- Welded across the front or back of a robot's steel mast, to hold the plastic body panels. One design must serve both places.
- Datum: the bar's middle, on the centre line of a mast face 40 mm wide. The mast's corners are rounded to 4 mm, so the face is flat to 16 mm on each side.
- At the front: two M4 screws come through from the mast's side, 30 mm to each side of the middle, into a panel's support. They need some room to adjust.
- At the back: M4 × 10 screws come from outside, at the middle and 42 mm to each side, each through a 6 mm thick foot. The middle one must not reach the mast's wall.
- Someone leaning on a panel loads one outer screw with up to 100 N, square to the bar.
- 800 a year; coated together with the mast.

Five holes in a row let one bar do both jobs, so the welder cannot pick the wrong one. Three are tapped M4, at the middle and at ±42 mm. Two are plain 5 mm holes at ±30 mm, which give an M4 screw 1 mm of play.

The bar is laser-cut S235, 100 × 30 × 5 mm, with corners of 5 mm. The screw decides the thickness: an M4 × 10 goes 4 mm past its 6 mm foot, which stays inside 5 mm and off the mast's wall.

For strength, the bar is a cantilever from the end of the mast's flat at 16 mm. The load acts 26 mm further out: 100 × 26 = 2.6 N m. Over 30 × 5² / 6 = 125 mm³ that is 21 MPa. At the 5 mm hole the moment is smaller still.

The part in FreeCAD (millimetres):

```python
"""Cross bar."""

import FreeCAD as App
import Part
from FreeCAD import Vector

CROSS_L, CROSS_H, CROSS_T, CROSS_TAPPED, CROSS_CLEAR = 100, 30, 5, 42, 30
SIDES = (1, -1)  # the robot's left is +x


def rounded(w, h, r, t):
    box = Part.makeBox(w, h, t, Vector(-w / 2, -h / 2, 0))
    corners = [e for e in box.Edges if abs(e.BoundBox.ZLength - t) < 1e-4]
    return box.makeFillet(r, corners)


def plate(outline, t, *holes):
    """A flat piece with round holes: (places, diameter)."""
    drills = [
        Part.makeCylinder(d / 2, t + 2, Vector(x, y, -1))
        for places, d in holes
        for x, y in places
    ]
    return outline.cut(drills)


CROSS_TAPPED_HOLES = {4: [(x, 0) for x in (-CROSS_TAPPED, 0, CROSS_TAPPED)]}


def threads(tapped):
    return [(places, d) for d, places in tapped.items()]


def make_cross_bar():
    return plate(
        rounded(CROSS_L, CROSS_H, 5, CROSS_T),
        CROSS_T,
        *threads(CROSS_TAPPED_HOLES),
        ([(s * CROSS_CLEAR, 0) for s in SIDES], 5),
    )


result = make_cross_bar()
Part.show(result)
```
